A two-pole induction motor of 1 kW drives a conveyor drum from inside. This part is the rotor's electrical circuit: currents induced in it make the torque.

- Rotor core: 120 mm long, ground to 54.3 mm outside after this part is in place. It has 18 closed slots, 9 x 3.6 mm with round ends, centred on a radius of 22 mm and twisted by 15 degrees over the length.
- The conductors in all the slots must be joined at both ends of the core.
- The rotor is pushed in through a stator bore of 55 mm. The shaft beside the core is up to 25 mm thick.
- Free length beyond the core: 41 mm at the drive end, 33 mm at the other.
- Full load is to be carried at about 2,800 rpm on 50 Hz, since belt speed depends on it.
- Surroundings: warm gear oil.
- Quantity: 2,000 a year.

Bars that fill twisted, closed slots are most simply made in place, so the cage is die cast into the core, with both end rings in the same shot.

Resistance sets the slip. At 2,800 rpm the cage turns 1,000 W × 200/2,800 = 71 W into heat. It must therefore be cast in 99.7% aluminium; A380 is entered only as the nearest die-casting grade. A380 conducts less than half as well, and the slip would more than double.

Each bar has a section of 29.6 mm². With 18 bars and two poles, a ring carries 1 / (2 sin 10°) = 2.9 times a bar's current. The rings are 10 mm long and 10 mm wide at the foot, about 94 mm² or 3.2 times a bar, so they run no hotter than the bars.

A ring spans 34 to 54 mm in diameter and covers the bar ends by 0.5 mm on each side. Its outside lies 0.15 mm below the ground core, clear of the wheel. Both flanks taper toward the crown so that the die draws off.

The part in build123d (millimetres):

```python
"""Rotor cage."""

from build123d import *

def R(size):
    return fillet, size


STACK_L = 120
SLOTS = 24
BARS, BAR_R, BAR_H, BAR_W, SKEW = 18, 22, 9, 3.6, 360 / SLOTS
END_RING_D = 54
END_RING_BORE = 34
END_RING_L = 10


def half_section(corners):
    with BuildSketch(Plane.XZ) as section:
        Polygon(*[(d / 2, z) for d, z, *_ in corners], align=None)
        for d, z, (edge, size) in [corner for corner in corners if len(corner) == 3]:
            edge(section.vertices().sort_by_distance((d / 2, z))[0], size)
    return section.sketch.faces()[0]


def rotor_bars():
    with BuildSketch() as slots:
        with PolarLocations(BAR_R, BARS):
            SlotOverall(BAR_H, BAR_W)
    return [Solid.extrude_linear_with_rotation(slot, (0, 0, 0), (0, 0, STACK_L), SKEW) for slot in slots.faces()]


def end_ring(foot, crown):
    return [(END_RING_BORE, foot), (END_RING_D, foot), (END_RING_D - 1, crown, R(1)), (END_RING_BORE + 1.4, crown, R(1))]


with BuildPart() as cage:
    add(rotor_bars())
    revolve(half_section(end_ring(0, -END_RING_L)), Axis.Z)
    revolve(half_section(end_ring(STACK_L, STACK_L + END_RING_L)), Axis.Z)

result = cage.part
```
